- Bearing for the propeller shaft of a model-size boat; two sit in each stern tube.
- Shaft: stainless, 3.96 mm, 6,000 rpm in both directions.
- Housing: brass tube with a 6 mm bore, open from both ends; 1 mm of wall.
- Side load is the propeller's weight and imbalance, about a newton; allow 10 N for weed.
- Up to 10 mm of length is free at each end of the tube.
- Runs in waterproof grease, with some lake water getting in.
- 8,000 a year.

At 6,000 rpm a 4 mm shaft slides at 1.3 m/s. With 10 N on 4 x 8 mm the pressure is 0.3 MPa, an easy duty for greased phosphor bronze, which also stands water and a stainless shaft. Ordinary steel ball bearings would rust once water passed the grease.

The bore is 4 mm, which gives the shaft 0.04 mm of clearance. The outside is 5.96 mm, also 0.04 mm under its housing. That is deliberate: the wall is only 1 mm, and a press fit would close the bore by an uncertain amount. Retaining compound fills the gap instead. A length of 8 mm, twice the bore, keeps the shaft from tilting. One outer edge has a 0.4 mm chamfer to lead it into the tube. It is turned from bar and tumbled.

The model, in FreeCAD:

```python
"""Shaft bush. Set in retaining compound, so that its thin wall keeps the reamed bore."""

import FreeCAD as App
import Part
from FreeCAD import Vector

SHAFT_D = 4
BUSH_D = 6
BUSH_LENGTH = 8


def revolved(profile):
    """A solid of revolution about z from its outline (radius, z)."""
    points = [Vector(radius, 0, z) for radius, z in profile]
    face = Part.Face(Part.makePolygon(points + points[:1]))
    return face.revolve(Vector(0, 0, 0), Vector(0, 0, 1), 360)


BUSH_PLAY = 0.04

r = (BUSH_D - BUSH_PLAY) / 2

result = revolved([(SHAFT_D / 2, 0), (r, 0), (r, BUSH_LENGTH - 0.4), (r - 0.4, BUSH_LENGTH), (SHAFT_D / 2, BUSH_LENGTH)])
Part.show(result)
```
